A palletizing robot stands on a pedestal made of a floor plate, a top ring and this piece, which joins them and carries the machine. Heights are from the floor plate's upper face, radii from the common axis.

- Floor plate: 700 mm opening; anchor washers begin at 541 mm radius.
- Top ring: underside at 539.6 mm, 760 mm opening; M24 bolts come through it at 488 mm radius.
- Both joints must be reachable for a welding torch.
- Loads: 34 kN m tilting, 16.6 kN m twisting when the robot hits its end stop, 15 kN weight.
- A fitter must get a hand and a key to an oil plug at 701 mm height, 95 mm from the axis toward the access side, and take out the drained oil.
- Dusty hall, hosed down.
- 300 a year.

A closed round tube is stiff in every direction in which the arm may point. I roll it from 9.53 mm S235 plate to 820 mm outside diameter and weld one seam. At that size it lands 20 mm outside the top ring's opening, with room for a fillet, and stays well inside the bolts.

Its section modulus is π × 405² × 9.53 = 4.9 million mm³, so 34 kN m gives 7 MPa. The wall is therefore generous, and an opening costs little strength.

The hand hole is 280 mm across, with its centre 320 mm up. That leaves 80 mm of full wall under the top ring, and the plug is about 400 mm from the hole's upper edge, within an arm's reach. The laser cuts it round in the flat plate before rolling, which saves a cut on the curved shell. Its outer edge gets a 1.5 mm chamfer, because arms pass over it. The inner edge gets the same chamfer: an arm that reaches up to the plug, 241 mm above the hole, leans on just that edge, and the laser leaves it sharp.

The model, in CadQuery:

```python
"""Pedestal shell."""

import math
import cadquery as cq

PEDESTAL_H = 600
FLAME_BREAK = 1.5
FLOOR_T = 25.4
SHELL_D, SHELL_T = 820, 9.53
HAND_HOLE_D, HAND_HOLE_Z = 280, 320  # to the swivel's oil drain
TOP_T = 35


def polar(radius, angle, centre=(0, 0)):
    return (centre[0] + radius * math.cos(math.radians(angle)), centre[1] + radius * math.sin(math.radians(angle)))


def ruled_loft(rims):
    """A solid between two closed splines."""
    wires = []
    for rim in rims:
        points = [cq.Vector(*p) for p in rim]
        edge = cq.Edge.makeSpline(points, periodic=True, parameters=list(range(len(points) + 1)))
        wires.append(cq.Wire.assembleEdges([edge]))
    return cq.Solid.makeLoft(wires, True)


def on_saddle(point, rise, way):
    """The place on a saddle's chamfer so far above a point of its rim."""
    x, y, z = point
    spread = (FLAME_BREAK + rise) / math.hypot(x, z - HAND_HOLE_Z)
    return (x + x * spread, y + way * rise, z + (z - HAND_HOLE_Z) * spread)


def saddle(rim, way):
    """What an edge break takes off the hand hole, opening toward +Y (way 1) or -Y (way -1)."""
    heights = [way * y for _, y, _ in rim]
    levels = (min(heights) - 3 * FLAME_BREAK, max(heights) + 1)
    return ruled_loft([[on_saddle(p, level - way * p[1], way) for p in rim] for level in levels])


SHELL_H = PEDESTAL_H - FLOOR_T - TOP_T
HAND_HOLE_RIM = [
    (SHELL_D / 2 * math.sin(2 * s / (SHELL_D - SHELL_T)), SHELL_D / 2 * math.cos(2 * s / (SHELL_D - SHELL_T)), z)
    for s, z in (polar(HAND_HOLE_D / 2, 5 * k, (0, HAND_HOLE_Z)) for k in range(72))
]
# The inner edge is the outer one drawn in toward the axis.
DRAWN_IN = 1 - 2 * SHELL_T / SHELL_D
INNER_RIM = [(DRAWN_IN * x, DRAWN_IN * y, z) for x, y, z in HAND_HOLE_RIM]

shell = cq.Workplane("XY").circle(SHELL_D / 2).circle(SHELL_D / 2 - SHELL_T).extrude(SHELL_H)

# The hand hole is round in the flat, and its edge points at the axis.
rim = [polar(HAND_HOLE_D / 2, 15 * k, (0, HAND_HOLE_Z)) for k in range(24)]
rims = [
    [(y * math.tan(2 * s / (SHELL_D - SHELL_T)), y, z) for s, z in rim]
    for y in (SHELL_D / 2 - 50, SHELL_D / 2 + 5)
]
shell = shell.cut(ruled_loft(rims))
shell = shell.cut(saddle(HAND_HOLE_RIM, 1), clean=False)
shell = shell.cut(saddle(INNER_RIM, -1), clean=False)

result = shell
```
